Design the body that holds the carbide tips of a ball-shaped milling tool for sewer pipes. Heights count from its seat on the spindle, in mm.
- Spindle: flat face 30 across at 0; M14 x 2 stud, 17 long, threaded from 4 up.
- Six side teeth, every 60°: 8 wide, flat inner face at radius 16 with both upright edges rounded to 2.3, from 9 to 20, reaching radius 26.
- Six dome blades midway between them: 9 wide with a round inner end, starting at radius 8.5, foot at 23, reaching radius 25.
- One centre tip, 6 x 12, foot at 36, top at 42.
- All tips are brazed in.
- 10,000 rpm; 3 N·m; 200 N from any side.
- The whole tool weighs at most 1 kg.
- 40 a year, one with each robot.

C45 brazes well with carbide and is strong enough as it comes, so the body is turned from bar, tapped, and milled only for the tips. Paint is enough against rust on a part that wears out.

The body is 44 across and 39 high, with a dome of 18 radius, so every tip stands out and the steel does not rub. Even as a full cylinder it would weigh 0.47 kg.

Each tip has a seat 0.1 wider than itself, for the braze. A side tooth of about 11 g pulls outward with 0.011 × 0.021 × 1,047² = 250 N at full speed. On the 3.4 × 11 flat of its inner face alone that is under 7 MPa. These seats are open toward the spindle, so an end mill reaches them from below, and 9 of steel remains to the thread.

The M14 hole stops at 20 and the blade seats start at 23, so a floor stays between them. A cone at the foot narrows to a seat 25 across.

The part in FreeCAD (millimetres):

```python
"""Cutter body. z = 0 seats on the spindle's flat face."""

import math
import FreeCAD as App
import Part
from FreeCAD import Vector

FAR = 100  # beyond any face of the body
CUTTER_BALL_R = 22
CUTTER_CENTRE = 18
CUTTER_THREAD = 14
SEGMENTS, BLADE_W, BLADE_Z, BLADE_IN, TOOTH_W, TOOTH_IN, TOOTH_Z, CROWN_Z = 6, 9, 23, 8.5, 8, 16, 9, 36
UP = Vector(0, 0, 1)


def polar(r, angle, z=0):
    return Vector(r * math.cos(math.radians(angle)), r * math.sin(math.radians(angle)), z)


def slot(a, b, r, height):
    """A round-ended slot between centres a and b, extruded upward."""
    along = (b - a).normalize() * r
    side = Vector(-along.y, along.x, 0)
    wire = Part.Wire([
        Part.LineSegment(a - side, b - side).toShape(),
        Part.Arc(b - side, b + along, b + side).toShape(),
        Part.LineSegment(b + side, a + side).toShape(),
        Part.Arc(a + side, a - along, a - side).toShape(),
    ])
    return Part.Face(wire).extrude(UP * height)


def turned_body():
    """Revolves the body's section (r, z) about z."""
    top = CUTTER_CENTRE + CUTTER_BALL_R - 1
    low = TOOTH_Z - 1
    rim_r, crown_r = 3, 18

    # rounding between the lower cone and the rim
    slope = math.atan2(low - 2, CUTTER_BALL_R - 13)
    half = (math.pi / 2 - slope) / 2
    t = rim_r * math.tan(half)
    rim_centre = Vector(CUTTER_BALL_R - rim_r, 0, low + t)
    rim_start = Vector(CUTTER_BALL_R - t * math.cos(slope), 0, low - t * math.sin(slope))
    rim_mid = rim_centre + Vector(rim_r * math.cos(half), 0, -rim_r * math.sin(half))
    rim_end = Vector(CUTTER_BALL_R, 0, low + t)

    # rounding between the rim and the top
    crown_start = Vector(CUTTER_BALL_R, 0, top - crown_r)
    crown_mid = Vector(CUTTER_BALL_R - crown_r + crown_r * math.sqrt(0.5), 0,
                       top - crown_r + crown_r * math.sqrt(0.5))
    crown_end = Vector(CUTTER_BALL_R - crown_r, 0, top)

    lower = Part.makePolygon([
        Vector(0, 0, top), Vector(0, 0, 0), Vector(12.5, 0, 0), Vector(13, 0, 0.5), Vector(13, 0, 2), rim_start,
    ])
    wire = Part.Wire(lower.Edges + [
        Part.Arc(rim_start, rim_mid, rim_end).toShape(),
        Part.LineSegment(rim_end, crown_start).toShape(),
        Part.Arc(crown_start, crown_mid, crown_end).toShape(),
        Part.LineSegment(crown_end, Vector(0, 0, top)).toShape(),
    ])
    return Part.Face(wire).revolve(Vector(0, 0, 0), UP, 360)


body = turned_body()
cuts = [Part.makeCylinder(CUTTER_THREAD / 2, 20)]

tooth = Part.makeBox(40 - TOOTH_IN, TOOTH_W + 0.1, BLADE_Z - 2, Vector(TOOTH_IN, -TOOTH_W / 2 - 0.05, -1))
upright = [e for e in tooth.Edges if e.BoundBox.ZLength > 1]
tooth = tooth.makeFillet(2.2, upright)

for k in range(SEGMENTS):
    cuts.append(slot(polar(BLADE_IN + BLADE_W / 2, 60 * k + 30, BLADE_Z), polar(40, 60 * k + 30, BLADE_Z),
                     BLADE_W / 2 + 0.05, FAR - BLADE_Z))
    cuts.append(tooth.rotated(Vector(0, 0, 0), UP, 60 * k))
cuts.append(slot(Vector(-6, 0, CROWN_Z), Vector(6, 0, CROWN_Z), 3.05, FAR - CROWN_Z))

result = body.cut(cuts)
Part.show(result)
```
